This is the inner wall of a gantry's right leg, through which the leg hangs on its rail and is driven. Positions (along, up) count from the leg's front lower corner.

- Two ball blocks, 60 mm high, at (55, 260) and (455, 260), each with four M8 on a 40 mm square. They carry 4.5 kN downward.
- A drive plate, 186 x 128 mm, centred at (260, 115), with four M8 at ±78 and ±35 mm. It must lie in the blocks' plane and move 1 mm up or down. A 115 mm square reducer reaches through.
- An M12 switch at (110, 212). A circuit board on four M3, 100 x 60 mm apart about (280, 505). An M8 earth screw at (140, 535).
- Steel walls meet it: the front one ends at 12.7 mm. The rear one leans forward 10 degrees and meets the plate at 547 mm at the foot. The top is at 633 mm.
- 30 a year.

Ball blocks and drive must share one plane, and welding would spoil it. So the plate is laser-cut from 19.05 mm S235, welded into the leg, and then milled 3.05 mm deep where they sit. 16 mm remains.

The blocks lie in a milled band 63 mm high. Its upper edge rests on them and carries the gantry, so the M8 screws only clamp. If one block bore all 4.5 kN on its 72 mm body, the edge would see 4,500 / (72 x 3.05) = 20 MPa. The other 3 mm of the band is room below the blocks.

The drive's seat is 196 x 142 mm, larger than its plate, and the clamp holes are 11 mm for M8. That gives 1.5 mm of adjustment each way. The 122 mm window clears the reducer by 3.5 mm a side.

The outline tapers with the leaning rear wall. Two 6.6 mm holes near the foot hold the plate down for milling.

CAD program (FreeCAD, mm):

```python
"""Leg plate. The ball blocks lie in a milled band, whose upper edge carries the gantry on them."""

import math
import FreeCAD as App
import Part
from FreeCAD import Vector

T13 = 12.7
T19 = 19.05
CUTTER_R = 4.763
CLEAR = {3: 3.4, 4: 4.5, 5: 5.5, 6: 6.6, 8: 9, 10: 11, 16: 17.5}
GUIDE_30 = {"block_w": 60, "square": 40}  # profile rail guide, ISO 12090 size 30


def row(count, pitch, middle=0):
    return [middle + pitch * (k - (count - 1) / 2) for k in range(count)]


def grid(us, vs):
    return [(u, v) for u in us for v in vs]


def block_holes(guide, centres):
    return [p for u, v in centres for p in grid(row(2, guide["square"], u), row(2, guide["square"], v))]


PINION_TRAVEL = 200
PINION_R = PINION_TRAVEL / math.tau
RACK_BACK = 22
DRIVE_CLAMPS = grid((-78, 78), (-35, 35))
DRIVE_WINDOW = 122
SWITCH_HOLE = 12.5
FOOT_TOP = 80
WEB_H = 580
WEB_TOP = FOOT_TOP + WEB_H
X_RAIL_Z = 745
RACK_LEDGE = 6
X_SWITCH = (450, 697)
LEG_Y = 340
LEG_Z = 485
LEG_L = 560
LEG_LEAN = 10
BEAM_Z = 1150
FACED = 16  # what is left of a 19 mm plate where it is milled after welding
LEG_H = BEAM_Z - 2 * FACED - LEG_Z
LEAN_TAN, LEAN_COS = math.tan(math.radians(LEG_LEAN)), math.cos(math.radians(LEG_LEAN))
X_BLOCK_YS, X_PINION_Y, X_PINION_Z = (395, 795), 600, WEB_TOP - RACK_LEDGE - RACK_BACK - PINION_R
BLOCK_SEAT_ZS = (X_RAIL_Z - GUIDE_30["block_w"] / 2 - 3, X_RAIL_Z + GUIDE_30["block_w"] / 2)
DRIVE_SEAT = (196, 142)
LEG_TOOLING = grid((470, 740), [530])
LEG_BOARD_AT = (620, 990)
LEG_EARTH_AT = (480, 1020)
BOARD_HOLES = grid(row(2, 100), row(2, 60))


def block(x0, x1, y0, y1, z0, z1):
    return Part.makeBox(x1 - x0, y1 - y0, z1 - z0, Vector(x0, y0, z0))


def drill(shape, spots, d, reach=30):
    """Holes right through the plate."""
    return shape.cut([Part.makeCylinder(d / 2, 2 * reach, Vector(x, y, -reach)) for x, y in spots])


def prism(points, z0, z1):
    corners = [Vector(x, y, z0) for x, y in points]
    return Part.Face(Part.makePolygon(corners + corners[:1])).extrude(Vector(0, 0, z1 - z0))


def oblong(w, h, r, centre, z0, z1):
    x, y = centre
    body = block(x - w / 2, x + w / 2, y - h / 2, y + h / 2, z0, z1)
    return body.makeFillet(r, [e for e in body.Edges if e.BoundBox.ZLength > 1])


def window(size, centre, r=10, reach=30):
    return oblong(*size, r, centre, -reach, reach)


def leg_back(z, inside=0):
    """How far behind its front the leaning back of a leg stands at a height."""
    return LEG_L - z * LEAN_TAN - inside / LEAN_COS


def on_leg(points):
    return [(y - LEG_Y, z - LEG_Z) for y, z in points]


(u, v), = on_leg([(X_PINION_Y, X_PINION_Z)])
plate = prism([(T13, 0), (leg_back(0, T13), 0), (leg_back(LEG_H, T13), LEG_H), (T13, LEG_H)], FACED - T19, FACED)
plate = plate.cut(block(0, LEG_L, *[z - LEG_Z for z in BLOCK_SEAT_ZS], -T19, 0))
plate = plate.cut(oblong(*DRIVE_SEAT, CUTTER_R, (u, v), -T19, 0))
plate = plate.cut(window((DRIVE_WINDOW, DRIVE_WINDOW), (u, v)))
plate = drill(plate, [(u + a, v + b) for a, b in DRIVE_CLAMPS], 11)  # wide, to set the mesh
plate = drill(plate, on_leg(block_holes(GUIDE_30, grid(X_BLOCK_YS, [X_RAIL_Z]))), CLEAR[8])
plate = drill(plate, on_leg([X_SWITCH]), SWITCH_HOLE)
plate = drill(plate, on_leg([LEG_EARTH_AT]), 8)
plate = drill(plate, on_leg(LEG_TOOLING), CLEAR[6])
plate = drill(plate, on_leg([(LEG_BOARD_AT[0] + a, LEG_BOARD_AT[1] + b) for a, b in BOARD_HOLES]), 3)

result = plate
Part.show(result)
```
